This housing joins a frameless motor to the strain wave reducer of a lift arm and keeps the reducer's grease away from the motor. Depths run from the reducer's rear face.

- Reducer: spigot 67 mm across and 5 mm long; flange 107 mm with ten M5 screws on 96 mm, which clamp housing and reducer together.
- The reducer's input hub, 24 mm across, reaches to 10 mm.
- Stator: iron 76 mm across, from 25 to 39 mm; windings 70 mm outside and 47 mm inside, from 20 to 43 mm. It is glued in and reacts 1.1 N m.
- Rotor shaft: 15 mm, in a 15 × 24 × 5 ball bearing here and another in an end cover, which closes the housing at 46 mm and centres in the stator's seat.
- The motor's leads leave at the rear, down the arm's pedestal, which leans 35° forward.

A cover leaves 55 mm radius for everything. 150 a year.

Stator and bearing must share one axis, so both seats are bored in one chucking, in 6061. A step at the end of the 76 mm bore sets the stator's depth.

The housing would grow longer if the bearing stood in front of the windings. I put it on a 36 mm boss that reaches inside them. The windings keep 1.5 mm of air outside and in front.

A 15 × 24 × 5 shaft seal sits right before the bearing, with a narrow lip of metal between the two. On the outside, a 1.5 mm O-ring lies in a corner groove round the reducer's spigot. The groove is 1.15 mm deep, so the ring is squeezed by 23 per cent.

The flange is 5 mm thick with clearance holes for the reducer's ten screws. The case is 87 mm across, which leaves a 5.5 mm wall for the end cover's four M3 threads. A notch 8 mm wide, open at the mouth, lets the leads be laid in rather than threaded through.

The part in FreeCAD (millimetres):

```python
"""Motor housing. Holds the stator and the front bearing, centres on the reducer, and shuts its grease in with an O-ring and a shaft seal.

Z is the motor's axis and points to the reducer, whose rear face lies at z = -60: a depth of 10 mm is z = -70. X looks forward and Y up."""

import math
import FreeCAD as App
import Part
from FreeCAD import Vector


def sin(angle):
    return math.sin(math.radians(angle))


def cos(angle):
    return math.cos(math.radians(angle))


def ring(count, diameter, first=0):
    return [(diameter / 2 * cos(first + k * 360 / count), diameter / 2 * sin(first + k * 360 / count)) for k in range(count)]


LEAD_IN = 0.5
PRESS = 0.01  # interference of the bearing's outer ring in its seat
PITCH = {3: 0.5, 4: 0.7, 5: 0.8, 6: 1.0, 8: 1.25, 12: 1.75}
CLEAR = {3: 3.4, 4: 4.5, 5: 5.5, 6: 6.6, 8: 9.0}
LEAN = 35
REDUCER_FLANGE = 107
REDUCER_SPIGOT = 67
REDUCER_Z = (-60, -50)
REDUCER_SCREWS = ring(10, 96)
MOTOR_CASE_D = 87
MOTOR_CASE_END = -106
MOTOR_FLANGE = 5
STATOR_D = 76
WINDING_D = 70
STATOR_Z = (-103, -80)
ROTOR_Z = (-99, -85)
ROTOR_BEARING = (15, 24, 5)
ROTOR_BEARING_Z = (-82.5, -108.5)
BEARING_BOSS = 36
WINDING_ROOM = (WINDING_D + 3, STATOR_Z[1] + 1.5)
SHAFT_SEAL = (15, 24, 5)
SEAL_Z = -76
O_RING_GROOVE = (71, 1.15)
END_PLATE_SCREWS = ring(4, (STATOR_D + MOTOR_CASE_D) / 2, 10)
LEAD_NOTCH = 8
LEAD_NOTCH_R = 37
UP = Vector(0, 0, 1)
DOWN = Vector(0, 0, -1)


def turned(*profile):
    """A round body about Z from (diameter, z) points; a third number is a chamfer at that corner."""
    points = [Vector(p[0] / 2, 0, p[1]) for p in profile]
    cut = []
    for k, (point, given) in enumerate(zip(points, profile)):
        near = (points[k - 1], points[(k + 1) % len(points)])
        cut += [point + (other - point).normalize() * given[2] for other in near] if len(given) > 2 else [point]
    return Part.Face(Part.makePolygon(cut + cut[:1])).revolve(Vector(0, 0, 0), UP, 360)


def at(points, z):
    return [Vector(x, y, z) for x, y in points]


def rods(places, diameter, length, way=UP):
    return [Part.makeCylinder(diameter / 2, length, place, way) for place in places]


def drill(part, places, diameter, depth, way=DOWN):
    return part.cut(rods(places, diameter, depth, way))


def tap(part, places, size, depth, way=DOWN):
    """Blind threads, with their core holes two pitches deeper."""
    part = drill(part, places, size, depth, way)
    return drill(part, places, round(size - PITCH[size] + 0.01, 1), depth + 2 * PITCH[size], way)


def lead_notch(part, z0, z1):
    """The way out for the motor's leads, down the pedestal."""
    notch = Part.makeBox(MOTOR_CASE_D - 2 * LEAD_NOTCH_R, LEAD_NOTCH, z1 - z0, Vector(LEAD_NOTCH_R, -LEAD_NOTCH / 2, z0))
    return part.cut(notch.rotated(Vector(0, 0, 0), UP, 270 - LEAN))


face, bearing, (room, floor), (groove, depth), recess = REDUCER_Z[0], ROTOR_BEARING_Z[0], WINDING_ROOM, O_RING_GROOVE, SEAL_Z + SHAFT_SEAL[2]
part = turned(
    (groove, face), (REDUCER_FLANGE, face, LEAD_IN), (REDUCER_FLANGE, face - MOTOR_FLANGE, LEAD_IN), (MOTOR_CASE_D, face - MOTOR_FLANGE),
    (MOTOR_CASE_D, MOTOR_CASE_END, LEAD_IN), (STATOR_D, MOTOR_CASE_END, LEAD_IN), (STATOR_D, ROTOR_Z[1]), (room, ROTOR_Z[1]), (room, floor), (BEARING_BOSS, floor), (BEARING_BOSS, bearing),
    (ROTOR_BEARING[1] - PRESS, bearing, LEAD_IN), (ROTOR_BEARING[1] - PRESS, bearing + ROTOR_BEARING[2]), (21, bearing + ROTOR_BEARING[2]), (21, SEAL_Z),
    (SHAFT_SEAL[1], SEAL_Z), (SHAFT_SEAL[1], recess, LEAD_IN), (56, recess), (56, face - 5.5), (REDUCER_SPIGOT, face - 5.5), (REDUCER_SPIGOT, face - depth, 0.3), (groove, face - depth))
part = drill(part, at(REDUCER_SCREWS, face), CLEAR[5], MOTOR_FLANGE)
part = tap(part, at(END_PLATE_SCREWS, MOTOR_CASE_END), 3, 9, UP)
part = lead_notch(part, MOTOR_CASE_END, MOTOR_CASE_END + LEAD_NOTCH)

result = part.removeSplitter()
Part.show(result)
```
